Front half of a sewer robot's carriage, with rolling arm and front wheels. In mm: x forward from the front axle, y left, z up from the roll axis.
- Roll shaft, 55: bearings 85 x 13 from x = 44 (1.8 kN) and 62 x 14 from -49; lip seal 85 x 8 from 58; seals 59.9 x 2.2 at -28.5, -19.5, -4.5, 10.5, 22.5.
- Water, 160 bar: from (-8, 23) and (-12, -23) at z = 50 to the shaft at x = 3 and -12. Seal leakage must not reach bearings.
- Axles at z = -5: bearings 28 x 7 from y = ±39; chain beyond ±46, side plates (M5 at x = 33) beyond ±57.
- Rear housing, radius 67.5, at x = -50: M6 (±42, ±42), dowels 5 (±48, 30).
- Roll drive, same face: M5 (±29.5, -23.5), (±27, -37); dowels 4 (±28.5, -30).
- On top: hose block M5 (-12, ±10); camera M3 (7/27, ±26), cable at x = 13.
- Right flank: one M4 cap screw at x = 34, z = 30, its head sunk to a seat at y = -55.
- Sewage; 40 yearly.

Everything hangs on one axis, so I turn and bore the piece from both ends and mill the flats afterwards. It is 304 stainless, which sewage does not rust.

The seal grooves and two water grooves, 6.5 wide and 2 deep, stand in the housing's 55.2 bore. The shaft can then stay smooth and slide in from the front. A 6 mm hole runs from each port on the top flat toward the axis, into its own groove. 

Between the last two seals at each end, a 4.2 mm drain leads down to a valve seat sunk 6 into the flat belly. Leakage leaves there before it meets a bearing.

The M6 screws pass through the full length, with their heads sunk in the nose. They stand 59 from the axis, which leaves 13 of wall between their holes and the front bearing's seat. The camera's cable drops from the top flat into a 10 mm way that leads back over the shaft.

CAD program (FreeCAD, mm):

```python
"""Front housing."""

import FreeCAD as App
import Part
from FreeCAD import Vector

FAR = 100  # beyond any face of the body
LEAD_IN = 0.5
END_FLOAT = 0.2  # left in a stack of parts between two shoulders
TIGHT = 0.02  # off a hole, or on a shaft, that grips a bearing
BODY_R, BELLY_Z = 67.5, -64
REAR_X = -465
SEAM_X = -50
NOSE_X = 66
SEAT_Z, SEAT_X = 50, -1  # flat under the hose block and the body camera
GROOVE_Y0 = 15.5
GROOVE_Y1 = 35.5
FLANK_SCREW_X, FLANK_SCREW_Y, FLANK_SCREW_Z = 34, -55, 30
WHEELBASE = 376
AXLE_Z = -5
FLANK_Y, PLATE_Y, PLATE_R, PLATE_OVER = 57, 64, 31, 11
CHAINWAY_Y, CHAINWAY_R, ISLAND_R, ISLAND_X0, ISLAND_X1 = 46, 23, 10.5, -328, -75
COLLAR_Y = 36.5
INNER_BEARING_Y = 39
PLATE_SCREW_XS = (-409, ISLAND_X0, -266, -186, ISLAND_X1, 33)
BLOCK_X0 = -23
DROP_Y, FEED_DROP_X, DROP_D = 23, -8, 6
EYE_CABLE_X = 13
EYE_CABLE_Z = 39.5
EYE_CABLE_D = 10
UNION_D = 55
UNION_X0 = -35
UNION_X1 = 44
ROLL_MOTOR_X = -102
RETURN_RING_X, FEED_RING_X, RING_W, RING_DEPTH = -12, 3, 6.5, 2
UNION_SEAL_XS, UNION_GROOVE_D, UNION_GROOVE_W, UNION_PLAY = (-28.5, -19.5, -4.5, 10.5, 22.5), 59.9, 2.2, 0.2  # the seals stand in the housing, and the hard shaft turns in them
DRAIN_XS, DRAIN_D, DRAIN_RECESS = (-24, 16.5), 4.2, 6  # what weeps past a pressure seal leaves through a check valve, before the last seal at that end
PITCH = {2: 0.4, 2.5: 0.45, 3: 0.5, 4: 0.7, 5: 0.8, 6: 1, 8: 1.25, 10: 1.5, 12: 1}
COUNTERBORE = {2: 4.4, 2.5: 5.2, 3: 6.2, 4: 7.8, 5: 9.5, 6: 11}
BEARINGS = {"6002": (15, 32, 9), "6902": (15, 28, 7), "7900": (10, 22, 6), "7201": (12, 32, 10), "6007": (35, 62, 14), "6912": (60, 85, 13)}
UP, DOWN, FORE, AFT, LEFT, RIGHT = Vector(0, 0, 1), Vector(0, 0, -1), Vector(1, 0, 0), Vector(-1, 0, 0), Vector(0, 1, 0), Vector(0, -1, 0)
SIDES = (-1, 1)


def facing(way, x=0, y=0, z=0):
    """A place whose z axis points that way."""
    return App.Placement(Vector(x, y, z), App.Rotation(UP, way))


FRONT_AXLES = [facing(way, 0, way.y * CHAINWAY_Y, AXLE_Z) for way in (RIGHT, LEFT)]
DROPS = [(RETURN_RING_X, -DROP_Y), (FEED_DROP_X, DROP_Y)]
DROP_ENDS = [Vector(x, 0, 0) + Vector(0, y, SEAT_Z).normalize() * (UNION_D / 2) for x, (_, y) in zip((RETURN_RING_X, FEED_RING_X), DROPS)]
DROP_MOUTHS = [facing(Vector(x, y, SEAT_Z) - end, x, y, SEAT_Z) for (x, y), end in zip(DROPS, DROP_ENDS)]
DROP_DEPTHS = [round((mouth.Base - end).Length) for mouth, end in zip(DROP_MOUTHS, DROP_ENDS)]
DRAINS = [facing(DOWN, x, 0, BELLY_Z + DRAIN_RECESS) for x in DRAIN_XS]
ROLL_DOWELS = [facing(AFT, SEAM_X, side * 28.5, -30) for side in SIDES]


class Screws:
    """Like screws: each place is where the head bears, z outward; grip is what lies between there and the thread."""

    def __init__(self, d, length, grip, places):
        self.d = d
        self.length = length
        self.grip = grip
        self.places = places


PLATE_SCREWS = Screws(5, 16, PLATE_Y - FLANK_Y, [facing(way, x, way.y * PLATE_Y, AXLE_Z) for way in (RIGHT, LEFT) for x in PLATE_SCREW_XS])
TIE_SCREWS = Screws(6, 120, 108, [facing(FORE, SEAM_X + 108, i * 42, j * 42) for i in SIDES for j in SIDES])
SEAM_DOWELS = [facing(AFT, SEAM_X, side * 48, 30) for side in SIDES]
BLOCK_SCREWS = Screws(5, 20, 13, [facing(UP, -12, side * 10, SEAT_Z + 13) for side in SIDES])
EYE_SCREWS = Screws(3, 25, 18, [facing(UP, x, side * 26, SEAT_Z + 18) for x in (7, 27) for side in SIDES])
FLANK_SCREW = Screws(4, 6, 0, [facing(RIGHT, FLANK_SCREW_X, FLANK_SCREW_Y, FLANK_SCREW_Z)])
ROLL_BRIDGE_SCREWS = Screws(5, 60, SEAM_X - ROLL_MOTOR_X, [facing(AFT, ROLL_MOTOR_X, side * y, z) for side in SIDES for y, z in ((29.5, -23.5), (27, -37))])


def block(x0, x1, y0, y1, z0, z1):
    return Part.makeBox(x1 - x0, y1 - y0, z1 - z0, Vector(x0, y0, z0))


def slot(x0, x1, r, y0, y1):
    """A slot along x at the axles' height, its ends centred on x0 and x1, from y0 to y1."""
    y, low, high = min(y0, y1), AXLE_Z - r, AXLE_Z + r
    sides = [
        Part.LineSegment(Vector(x0, y, low), Vector(x1, y, low)),
        Part.Arc(Vector(x1, y, low), Vector(x1 + r, y, AXLE_Z), Vector(x1, y, high)),
        Part.LineSegment(Vector(x1, y, high), Vector(x0, y, high)),
        Part.Arc(Vector(x0, y, high), Vector(x0 - r, y, AXLE_Z), Vector(x0, y, low)),
    ]
    return Part.Face(Part.Wire([side.toShape() for side in sides])).extrude(Vector(0, abs(y1 - y0), 0))


def turned_x(*corners):
    """Revolves a section about the body's axis, through corners (x, r) or (x, r, chamfer)."""
    points = []
    for k, corner in enumerate(corners):
        here = Vector(corner[0], corner[1], 0)
        if len(corner) == 2:
            points.append(here)
            continue
        for other in (corners[k - 1], corners[(k + 1) % len(corners)]):
            points.append(here + (Vector(other[0], other[1], 0) - here).normalize() * corner[2])
    return Part.Face(Part.makePolygon(points + points[:1])).revolve(Vector(0, 0, 0), FORE, 360)


def bores(places, *steps, above=0, lead=0):
    """A bore of steps (diameter, depth) under each place. above: how far it runs out through a curved face; lead: its chamfer."""
    r, depth = steps[0][0] / 2, 0
    wall = [(r + lead, 0), (r, -lead)] if lead else [(r, above)]
    for k, (d, end) in enumerate(steps):
        if k > 0:
            wall.append((d / 2, -depth))
        wall.append((d / 2, -end))
        depth = end
    top = (0, wall[0][1])
    section = Part.makePolygon([Vector(u, 0, v) for u, v in [top, *wall, (0, -depth), top]])
    tool = Part.Face(section).revolve(Vector(0, 0, 0), UP, 360)
    return [tool.transformed(place.toMatrix()) for place in places]


def taps(screws, above=0.5):
    """Tapped holes for these screws, two pitches deeper than their tips."""
    depth = screws.length - screws.grip + round(2 * PITCH[screws.d], 1)
    return bores([place * facing(UP, 0, 0, -screws.grip) for place in screws.places], (screws.d, depth), above=above)


def flanks_and_belly(body):
    """What both carriage housings share: the flat belly, and on each flank the plate's recess and the chain's way."""
    body = body.cut(block(REAR_X - 1, NOSE_X + 1, -FAR, FAR, -FAR, BELLY_Z))
    for side in SIDES:
        body = body.cut(slot(-WHEELBASE - PLATE_OVER, PLATE_OVER, PLATE_R + 0.3, side * FLANK_Y, side * FAR))
        chainway = slot(-WHEELBASE, 0, CHAINWAY_R, side * CHAINWAY_Y, side * FLANK_Y)
        island = slot(ISLAND_X0, ISLAND_X1, ISLAND_R, side * CHAINWAY_Y, side * FLANK_Y)
        body = body.cut(chainway.cut(island))
    return body.cut(taps(PLATE_SCREWS))


rear_d, front_d = BEARINGS["6007"][1] - TIGHT, BEARINGS["6912"][1] - TIGHT
bore = (UNION_D + UNION_PLAY) / 2
grooves = sorted([(x, UNION_GROOVE_W, UNION_GROOVE_D / 2) for x in UNION_SEAL_XS] + [(x, RING_W, bore + RING_DEPTH) for x in (RETURN_RING_X, FEED_RING_X)], reverse=True)
housing = turned_x(
    (SEAM_X, rear_d / 2, LEAD_IN), (SEAM_X, BODY_R, 0.5), (NOSE_X, BODY_R, 5), (NOSE_X, front_d / 2, LEAD_IN),
    (UNION_X1, front_d / 2), (UNION_X1, 38), (UNION_X1 - 1, 38), (UNION_X1 - 1, bore, 1),
    *[corner for x, w, floor in grooves for corner in ((x + w / 2, bore), (x + w / 2, floor), (x - w / 2, floor), (x - w / 2, bore))],
    (UNION_X0, bore, LEAD_IN), (UNION_X0, rear_d / 2),
)
housing = flanks_and_belly(housing)

# Seat of the hose block and the camera, with a rib between the hoses
housing = housing.cut(block(SEAT_X, NOSE_X + 1, -FAR, FAR, SEAT_Z, FAR))
rib = block(SEAM_X - 2, BLOCK_X0 - 0.5, -GROOVE_Y0, GROOVE_Y0, SEAT_Z, FAR)
rib = rib.makeFillet(2, [e for e in rib.Edges if e.CenterOfMass.x > BLOCK_X0 - 1 and abs(e.CenterOfMass.y) > 1])
housing = housing.cut(block(SEAM_X - 1, SEAT_X, -GROOVE_Y1, GROOVE_Y1, SEAT_Z, FAR).cut(rib))

# Water drops to the two ring grooves round the roll shaft, and a drain with a sunk valve at each end of the union
for mouth, depth in zip(DROP_MOUTHS, DROP_DEPTHS):
    housing = housing.cut(bores([mouth], (DROP_D, depth), above=DROP_D / 2))
housing = housing.cut(bores(DRAINS, (12, 0), (5, 5), (DRAIN_D, -BELLY_Z - DRAIN_RECESS - UNION_D / 2 + 1), above=DRAIN_RECESS))

# Way of the camera's cable and its plug
housing = housing.cut(bores([facing(UP, EYE_CABLE_X, 0, SEAT_Z)], (EYE_CABLE_D + 1, SEAT_Z - EYE_CABLE_Z + EYE_CABLE_D / 2 + 0.5)))
housing = housing.cut(bores([facing(AFT, SEAM_X, 0, EYE_CABLE_Z)], (EYE_CABLE_D, EYE_CABLE_X - SEAM_X)))

housing = housing.cut(bores(FLANK_SCREW.places, (COUNTERBORE[4], 0), (FLANK_SCREW.d, FLANK_SCREW.length + 1.5), above=10))
housing = housing.cut(bores(FRONT_AXLES, (BEARINGS["6902"][1], CHAINWAY_Y - INNER_BEARING_Y + END_FLOAT), (24, CHAINWAY_Y - COLLAR_Y + 1), lead=LEAD_IN))
housing = housing.cut(bores(SEAM_DOWELS, (5, 9)))
housing = housing.cut(bores(ROLL_DOWELS, (4, 8)))
housing = housing.cut(bores(TIE_SCREWS.places, (COUNTERBORE[6], 0), (7, TIE_SCREWS.grip), above=10))
for screws in (BLOCK_SCREWS, EYE_SCREWS, ROLL_BRIDGE_SCREWS):
    housing = housing.cut(taps(screws))

result = housing.removeSplitter()
Part.show(result)
```
